A robot's wheel runs on two bearings, one on each side of its gears. This fixed part carries the outer one and steadies the free ends of three planet pins. Datum: the axle's centre line and the outer face of the gear carrier, z outward.

- Three spacers, 10 mm across and 12.4 mm long, stand on the carrier at a 24 mm radius. M5 screws go through them into the carrier.
- Midway between them, three pins of 7.96 mm diameter end at z = 16. Each pushes sideways with up to 240 N.
- Planets and bushes turn below z = 12.2.
- Bearing: bore 15 mm, from z = 21 to 28, loaded with 330 N. A wave washer, 15.2 × 19 mm and 0.6 mm high when fitted, presses on its inner ring from the carrier's side.
- The wheel turns round the part, with a 64 mm bore up to z = 21 and an end wall at z = 29.
- 300 a year.

Two jobs give two shapes: a disc for the pins and a journal for the bearing. They are turned as one piece, which keeps the journal square to the disc.

The disc is 60 mm across and 5 mm thick. It sits on the spacers 0.2 mm clear of the bushes, and 2 mm inside the wheel's bore. Its 8 mm holes slip over the pins with 0.04 mm of play and leave 2 mm of metal at the rim. A pin's 240 N on 8 × 3.6 mm makes under 9 MPa. Three 5.5 mm holes pass the M5 screws.

Next comes a 19 mm shoulder for the wave washer, then a 14.99 mm journal that ends level with the bearing. Strength hardly matters here: 330 N, 4 mm past the shoulder, bends the journal with about 4 MPa. I choose 42CrMo4 because the inner ring must be free to slide under its washer, and a steel journal stands that rubbing better than aluminium. It stays uncoated, and a film of grease protects it: the ring has only 0.002 to 0.01 mm of play on the journal, which a phosphate coat could fill.

CAD program (OpenSCAD, mm):

```openscad
// Stub axle. The carrier's outer face, z = 0 in the brief, lies at z = 77 here.

$fn = 180;

CLEAR = 5.5;
LEAD = 0.5;
WAVE_T = 0.6;  // the room of a wave washer, which takes up the sum of the tolerances along the axle
SMALL_BEARING = [15, 28, 7];
ABUT_D = 19;
MODULE = 1;
SUN_TEETH = 24;
PLANET_TEETH = 24;
PLANET_R = MODULE * (SUN_TEETH + PLANET_TEETH) / 2;
PIN_D = 8;
CAP_D = 60;
CAP_Z = 89.4;
CAP_T = 5;
STUB_Z = 98;

PLANETS = [0, 120, 240];
SPACERS = [60, 180, 300];

BORE = SMALL_BEARING[0];
WIDE = SMALL_BEARING[2];
SEAT_R = (BORE - 0.01) / 2;
eps = 0.1;

// Round bars to cut with: right through the cap
module holes(angles, d) {
    for (a = angles)
        rotate([0, 0, a])
            translate([PLANET_R, 0, CAP_Z - eps])
                cylinder(d = d, h = CAP_T + 2 * eps);
}

module stub() {
    rotate_extrude()
        polygon([
            [0, CAP_Z],
            [CAP_D / 2 - LEAD, CAP_Z],
            [CAP_D / 2, CAP_Z + LEAD],
            [CAP_D / 2, CAP_Z + CAP_T - LEAD],
            [CAP_D / 2 - LEAD, CAP_Z + CAP_T],
            [ABUT_D / 2, CAP_Z + CAP_T],
            [ABUT_D / 2, STUB_Z - WAVE_T],
            [SEAT_R, STUB_Z - WAVE_T],
            [SEAT_R, STUB_Z + WIDE - LEAD],
            [SEAT_R - LEAD, STUB_Z + WIDE],
            [0, STUB_Z + WIDE]
        ]);
}

difference() {
    stub();
    holes(PLANETS, PIN_D);
    holes(SPACERS, CLEAR);
}
```
